This cover guards two motors and their cables on a robot's turret from knocks and grinding dust. It needn't seal. Coordinates in mm: z up from the robot's foot, x and y from the base axis.

- Upright motor: 130 square about (0, -102), z 362 to 580; its socket reaches x = 100.
- Level motor: 130 square about x = -150, z = 525, from y = 40 to -140, then round, 94 across, to y = -178, where its edge is rounded by 4.
- Cable loop: up to z = 620, between x = -20 and 80.
- The turret's wall closes the open side at y = 37 to 40.
- The turret's disc, 270 across with a pad reaching y = -170, has its top at z = 362 and passes under the cover.
- Four steel tabs with M5 threads, leaning in by 3°, at (-142, 18, 612), (-254, 18, 523), (-228, -108, 431) and (26, 15, 639).

It comes off toward -y for service, and gets leaned on. 600 a year.

Everything under the cover is reached from one side, so it is a single deep shell, open toward the turret and drawn off along y. That is also the way it leaves a mould. ABS takes knocks, and is coloured through, so scratches don't show bare metal.

The wall is 3 mm throughout, to cool evenly. The sides have 3° of draft over a depth of 231 mm, which matches the lean of the tabs, so the screws pull flat. The rim stops at y = 36, 1 to 4 mm short of the turret's wall.

The face at y = -195 leaves 14 mm inside beyond the level motor. The slanted corner beside it clears the motor's round end by just under 4 mm. The top rises to z = 643 over the cable loop, and drops to 616 over the level motor. A notch up to z = 366 clears the disc and its pad by 4 mm.

Edges round the face have 15 mm outside and 12 inside, which keeps the wall even. Four 6 mm holes take the M5 screws. They lie across the mould's draw, so they are drilled in a jig after moulding. The gate is in the face, in a ring-shaped dimple 0.5 deep.

CAD program (CadQuery, mm):

```python
"""Shoulder cover."""

import math
import cadquery as cq


def inset(outline, by):
    """The outline moved inward, with its radii."""
    points = [cq.Vector(*corner[:2]) for corner in outline]
    sense = math.copysign(1, sum(a.cross(b).z for a, b in zip(points, points[1:] + points[:1])))
    moved = []
    for k, corner in enumerate(outline):
        before, after = (points[k] - points[k - 1]).normalized(), (points[(k + 1) % len(points)] - points[k]).normalized()
        both = before + after
        point = points[k] + cq.Vector(-both.y, both.x) * (sense * by / (1 + before.dot(after)))
        radius = corner[2] if len(corner) > 2 else 0
        moved.append((point.x, point.y, radius and max(radius - by * math.copysign(1, sense * before.cross(after).z), 3)))
    return moved


J2_MOTOR_FACE = 40
SHOULDER_RIM, SHOULDER_FACE, COVER_WALL, COVER_DRAFT = 36, -195, 3, 3
SHOULDER_COVER = [(-200, 344, 50), (122, 344, 34), (122, 643, 40), (-32, 643, 34), (-62, 616, 24), (-258, 616, 64), (-258, 472, 80)]
SHOULDER_GATE = (-72, 486)
SPRUE_D = 5
DIMPLE_D = 14
SHOULDER_PLAN = [(-300, 80), (-300, -82), (-187, SHOULDER_FACE), (62, SHOULDER_FACE), (170, -95), (170, 80)]
SHOULDER_SIDE = [(80, 300), (SHOULDER_FACE - 20, 300), (SHOULDER_FACE - 20, 552), (-90, 677), (80, 677)]
SHOULDER_NOTCH, SHOULDER_NOTCH_TOP = [(-146, 60), (-140, -60), (-118, -174), (84, -174), (140, -60), (140, 60)], 366
SHOULDER_NOTCH_R = 16
LUG_T = 3
SHORT_LUG = 24
LONG_LUG = 150


def lug_place(outline, rim, foot, edge, along):
    """Where a lug stands, so far along that edge of a cover's rim, with its foot on that level."""
    a, b = (cq.Vector(*corner[:2]) for corner in (outline[edge], outline[(edge + 1) % len(outline)]))
    run = (b - a).normalized()
    out, lean = cq.Vector(run.y, -run.x), math.radians(COVER_DRAFT)
    inward = (COVER_WALL + 2 * LUG_T) / math.cos(lean) + (rim - foot + 2 * LUG_T) * math.tan(lean)
    spot = a + run * along - out * inward
    return cq.Plane(origin=(spot.x, foot, spot.y), xDir=(out.x, 0, out.y), normal=(0, -1, 0)).location


def lug_screw(place, leg):
    """The place of the screw that holds a cover on a lug."""
    return (
        place
        * cq.Location((0, 0, 2 * LUG_T), (0, 1, 0), -COVER_DRAFT)
        * cq.Location((2 * LUG_T + COVER_WALL, 0, leg - 8), (0, 1, 0), 90)
    )


SHOULDER_LUGS = [(lug_place(SHOULDER_COVER, SHOULDER_RIM, J2_MOTOR_FACE - raised, edge, along), leg)
                 for edge, along, leg, raised in ((4, 80, SHORT_LUG, 0), (5, 93, SHORT_LUG, 0), (6, 50, LONG_LUG, 0), (2, 96, SHORT_LUG, 3))]


def rounded_wire(outline, y):
    """The outline of lines and corner arcs, at that level."""
    points = [cq.Vector(*corner[:2]) for corner in outline]
    path = cq.Workplane("XZ", origin=(0, y, 0))
    for k, (_, _, radius) in enumerate(outline):
        back, ahead = (points[k - 1] - points[k]).normalized(), (points[(k + 1) % len(points)] - points[k]).normalized()
        half = back.getAngle(ahead) / 2
        start = points[k] + back * (radius / math.tan(half))
        middle = points[k] + (back + ahead).normalized() * (radius / math.sin(half) - radius)
        end = points[k] + ahead * (radius / math.tan(half))
        path = path.lineTo(start.x, start.y) if k else path.moveTo(start.x, start.y)
        path = path.threePointArc((middle.x, middle.y), (end.x, end.y))
    return path.close().val()


def drafted_wall(wall):
    return wall / math.cos(math.radians(COVER_DRAFT))


def shoulder_shell(wall):
    """The shoulder cover's outside, or with a wall the room in it."""
    rim = inset(SHOULDER_COVER, drafted_wall(wall))
    end = SHOULDER_FACE - 5
    top = inset(rim, (SHOULDER_RIM - end) * math.tan(math.radians(COVER_DRAFT)))
    body = cq.Workplane(obj=cq.Solid.makeLoft([rounded_wire(rim, SHOULDER_RIM), rounded_wire(top, end)], True))

    plan = (
        cq.Workplane("XY", origin=(0, 0, 300))
        .polyline([corner[:2] for corner in inset(SHOULDER_PLAN, wall)])
        .close()
        .extrude(400)
    )
    side = (
        cq.Workplane("YZ", origin=(-300, 0, 0))
        .polyline([corner[:2] for corner in inset(SHOULDER_SIDE, wall)])
        .close()
        .extrude(500)
    )
    body = body.intersect(plan).intersect(side)
    return body.faces().filter(lambda face: face.normalAt().y < -0.5).edges().fillet(15 - wall)


def shoulder_notch():
    """Where the cover passes over the turret's disc."""
    return (
        cq.Workplane("XY", origin=(0, 0, 300))
        .polyline(SHOULDER_NOTCH)
        .close()
        .extrude(SHOULDER_NOTCH_TOP - 300)
        .edges("|Z")
        .edges("<Y")
        .fillet(SHOULDER_NOTCH_R)
    )


def dimple(face, gate):
    return (
        cq.Workplane("XY", origin=(gate[0], 0, gate[1]))
        .polyline([(SPRUE_D / 2 + 0.5, face), (DIMPLE_D / 2, face), (DIMPLE_D / 2 - 1, face + 0.5), (SPRUE_D / 2 + 1, face + 0.5)])
        .close()
        .revolve(360, (0, 0), (0, 1))
    )


part = (
    shoulder_shell(0)
    .cut(dimple(SHOULDER_FACE, SHOULDER_GATE))
    .cut(shoulder_shell(COVER_WALL))
    .cut(shoulder_notch())
)
for place, leg in SHOULDER_LUGS:
    screw = cq.Workplane(cq.Plane(lug_screw(place, leg))).circle(3).extrude(2 * COVER_WALL, both=True)
    part = part.cut(screw)

result = part
```
